- Closes one end of a thin-walled steel switch box and carries the door's hinges. Indoor, Type 1: no finger may enter.
- It goes inside a U-shaped wrapper: 199 mm between top and bottom inner faces, 149 mm from the back's inner face to the open front, inner corners of 1 mm radius. The wrapper's edge is flush with this wall's outer face.
- Two hinge leaves, 19.6 mm high, sit flat on the outer face, centred 49.5 and 149.5 mm above the wrapper's inner bottom face. They cover 103.5 to 129.5 mm from its inner back face.
- An M5 earth stud stands on the inner face, 16 mm up and 126.5 mm from the back, for the door's lead.
- The door weighs about 1.1 kg, its centre 150 mm from the hinge. Opened fully, to 180°, it puts 10.8 x 150 / 100 = 16 N on each leaf, outward above and inward below.
- Yearly need: 3,000.

This wall has to join the wrapper on three sides and stay flat where the hinge leaves sit. I cut it from 1.5 mm DC01, the gauge that spot welds well to a thin wrapper, and bend three flanges inward. Laser and brake need no special tool for 3,000 a year.

The flanges are 16 mm deep over the wall. The bend takes 2.5 mm of that, so 13.5 mm stays flat for the welding electrodes. They also stiffen the wall against the hinge load, which is only 16 N a leaf.

At the two back corners the flanges stop short and leave notches 3.5 mm square. These let the three bends form without tearing, and they clear the wrapper's inner radius. The openings are far too small for a finger.

The front edge is plain. Leaves and earth stud are welded on, so the wall needs no holes, and the whole box is painted afterwards. The earth stud and a 15 mm circle of bare wall round it must be masked first, since paint there could cut the door's lead off from the box.

The model, in build123d:

```python
"""Hinge end.

The wall's outer face is at x = 0, its flanges point to +x and the open front to -y.
The wrapper's inner back face is at y = -1.5, its inner bottom face at z = 4. The part is alike either way up.
"""

from build123d import *

SHEET, SHEET_R = 1.5, 1  # enclosure steel and its inner bend radius
HEIGHT = 202
DEPTH = 152
DOOR_GAP = 1
FLANGE = 16
BOTTOM = SHEET + DOOR_GAP
TOP = BOTTOM + HEIGHT
MOUTH = DEPTH - SHEET


def turned(point, angle):
    return Vector(point).rotate(Axis.Z, angle)


def strip(plane, points, thickness, width, radius):
    """Sheet bent along a centre line; radius: the inner one of all bends, or of each."""
    radii = radius if isinstance(radius, list) else [radius] * (len(points) - 2)
    corners = [Vector(point) for point in points]
    normals = [turned((b - a).normalized(), 90) for a, b in zip(corners, corners[1:])]
    pairs = list(zip(normals[:1] + normals, normals + normals[-1:]))
    mitres = [(a + b) * (thickness / 2 / (1 + a.dot(b))) for a, b in pairs]
    with BuildPart() as part:
        with BuildSketch(plane) as section:
            Polygon(*[c - m for c, m in zip(corners, mitres)], *[c + m for c, m in zip(corners, mitres)][::-1], align=None)
            for corner, mitre, (a, b), inner in zip(corners[1:], mitres[1:], pairs[1:], radii):
                inward = mitre if a.cross(b).Z > 0 else -mitre
                fillet(section.vertices().sort_by_distance(corner + inward)[0], inner)
                fillet(section.vertices().sort_by_distance(corner - inward)[0], inner + thickness)
        extrude(amount=width)
    return part.part


low, high, relief = BOTTOM + 1.5 * SHEET, TOP - 1.5 * SHEET, 5
with BuildPart() as part:
    add(strip(Plane.XZ.offset(relief), [(FLANGE, low), (SHEET / 2, low), (SHEET / 2, high), (FLANGE, high)],
              SHEET, MOUTH - relief, SHEET_R))
    add(strip(Plane.XY.offset(BOTTOM + relief), [(SHEET / 2, -FLANGE), (SHEET / 2, -1.5 * SHEET), (FLANGE, -1.5 * SHEET)],
              SHEET, HEIGHT - 2 * relief, SHEET_R))

result = part.part
```
